- Closes the front of a small toy gearbox: holds the free end of the layshaft pin and carries the output shaft.
- Datum: output axis; x sideways, y up.
- Output journal, 4.8 mm, turns at 180 rpm on the datum. Collars of 6.4 mm run against both faces, and stand 1.7 mm apart.
- Layshaft pin: steel, 1.5 mm, at (6.11, -3.82), held tight. The gear on it runs against the rear face, 0.1 mm off it.
- Three pillars at (-9, -5.5), (-9, 5.5) and (8.5, 6), each with a 2.0 mm spigot 1.5 mm long above a shoulder. They must hold the part.
- Housing: 24.0 mm wide inside; grooves 1.8 mm wide, their floors 19.06 mm apart, both at the seam in the middle. Draft narrows them to 1.6 and 18.85 mm at the side walls.
- Loads: 15.4 N of tooth force at stall, about 26 N in a jam; up to 30 N along the axis when a child pushes an axle in.
- Greased, indoors. 100,000 a year.

Everything this part does happens in one plane, so a flat plate is enough: 23.7 x 18.6 x 1.5 mm. It leaves 0.1 mm between the running collars on each side, taken together 0.2, and slides into the 1.8 mm grooves. Chamfered corners of 0.8 mm help it in.

I mould it in nylon 6. The press fits are 0.04 mm on small holes, 1.46 mm for the pin and 1.96 mm for the spigots. On the pin that is a stretch of 0.04 / 1.46 = 2.7%, which a tough nylon takes. Nylon also runs well against a greased plastic journal, so the bearing is simply a 4.9 mm bore with 0.1 mm play and needs no bush.

But nylon 6 grows by about 0.6% as it takes up moisture from room air. A plate moulded at 23.9 x 18.8 mm would reach 24.04 x 18.91 mm and wedge in the housing, which leaves 24.0 x 18.85 mm. So I mould the outline at 23.7 x 18.6 mm; it then grows to 23.84 x 18.71 mm, which leaves about 0.15 mm each way for moulding scatter and damper air.

All holes go straight through, and the plate lies in one mould half, so their positions come from one piece of steel. The rear edges of the holes have 0.2 mm chamfers, because pin, spigots and journal all enter from that side.

CAD program (CadQuery, mm):

```python
"""Bulkhead."""

import math

import cadquery as cq

WALL = 1.5
PRESS = 0.04  # interference of press fits
PITCH = 9
HALF_W = 1.5 * PITCH
ROOM_W = HALF_W - WALL
FINE_MODULE = 0.4
PINION_TEETH = 11
WHEEL_TEETH = 25
LAY_BEARING = math.radians(-32)  # direction from the output axis to the layshaft pin, from x
LAY_R = FINE_MODULE * (PINION_TEETH + WHEEL_TEETH) / 2
LAY = (LAY_R * math.cos(LAY_BEARING), LAY_R * math.sin(LAY_BEARING))
FINE_RUN = 0.1  # play of the reducer's bearings
GEAR_PIN_D = 1.5
JOURNAL_D = 4.8
PLATE_T = 1.5
PLATE_H = 18.6
PILLARS = [(-9, -5.5), (-9, 5.5), (8.5, 6)]
SPIGOT_D = 2

holes = (
    cq.Workplane("XY")
    .circle((JOURNAL_D + FINE_RUN) / 2)
    .pushPoints([LAY])
    .circle((GEAR_PIN_D - PRESS) / 2)
    .pushPoints(PILLARS)
    .circle((SPIGOT_D - PRESS) / 2)
    .extrude(PLATE_T)
)

plate = (
    cq.Workplane("XY")
    .rect(2 * ROOM_W - 0.3, PLATE_H)  # as moulded; nylon grows by 0.6% in room air
    .extrude(PLATE_T)
    .edges("|Z")
    .chamfer(0.8)
    .cut(holes)
    .faces("<Z")
    .edges("%CIRCLE")
    .chamfer(0.2)
)

result = plate
```
